A microscope stage turns about the optical axis on a fixed ring. This part, screwed under the stage's base plate, centres it in the ring and lets it be locked. Heights are from the base's underside, which rests on the ring's top.

- The base has an 88 mm opening to centre on, and four M3 threads, 8 mm deep, on a 72 mm square. M3 x 14 button-head screws come from below.
- The ring's bore is 118 mm. The carrier lies 14 mm down.
- Two opposed shoes, 4 mm in diameter, push inward at 8 mm down with up to 500 N each. Their ends slope 30 degrees to the axis, and touch at a radius of 57.44 mm on their centre line. They must draw the stage down, and still retain it when eased by 0.4 mm.
- A condenser of 74 mm passes through.
- It turns by hand, greased, and must not seize.
- 2,000 a year.

Centring comes first: a register 2 mm high and 87.88 mm across enters the base, and a rim of 117.85 mm turns in the ring with 0.15 mm of play. Both are turned in one chucking, so they run true to each other.

Between the rim's two bands lies a groove with a 112 mm neck. Its lower side slopes at 30 degrees to match the shoes, so their push pulls the stage down. Without friction that is 500 x tan 30 = 289 N from each shoe, or 144 N on each of the four screws. The groove is 2.9 mm deep, so shoes eased by 0.4 mm still hold.

At 12 mm thick, it clears the carrier by 2 mm. The screw heads sink 4 mm, which puts 6 mm of thread into the base. The bore is 82 mm for the condenser.

It is turned from 6061 tube and hard anodised, since it rubs in the ring.

The model, in CadQuery:

```python
"""Flange."""

from math import radians, tan
import cadquery as cq

CLEARANCE = {1.6: 2, 2: 2.4, 3: 3.4, 4: 4.5}
EDGE = 0.3
SINK_D = 6.5
OPENING_D = 88
FLANGE_BORE, FLANGE_D, FLANGE_T, REGISTER_H, FLANGE_SINK = 82, 118, 12, 2, 4
NECK_D, NECK_Z, DOVETAIL = 112, -5.5, 30
PILOT_D, REGISTER_D = FLANGE_D - 0.15, OPENING_D - 0.12  # with room for the hard coat
FLANGE_SCREWS = [(x, y) for x in (-36, 36) for y in (-36, 36)]


def turned(profile):
    """A solid of revolution about z, from (diameter, z)."""
    return (
        cq.Workplane("XZ")
        .polyline([(d / 2, z) for d, z in profile])
        .close()
        .revolve(360, (0, 0, 0), (0, 1, 0))
    )


FLANGE_PROFILE = [(REGISTER_D - 1, REGISTER_H), (REGISTER_D, REGISTER_H - 0.5), (REGISTER_D, 0), (PILOT_D - 2 * EDGE, 0), (PILOT_D, -EDGE),
                  (PILOT_D, -2), (NECK_D, NECK_Z + 0.5), (NECK_D, NECK_Z),
                  (PILOT_D, NECK_Z - (PILOT_D - NECK_D) / 2 / tan(radians(DOVETAIL))), (PILOT_D, -FLANGE_T)]

flange = (
    turned([(FLANGE_BORE, REGISTER_H), *FLANGE_PROFILE, (FLANGE_BORE, -FLANGE_T)])
    .faces("<Z")
    .workplane(origin=(0, 0, -FLANGE_T))
    .pushPoints(FLANGE_SCREWS)
    .cboreHole(CLEARANCE[3], SINK_D, FLANGE_SINK)
)

result = flange
```
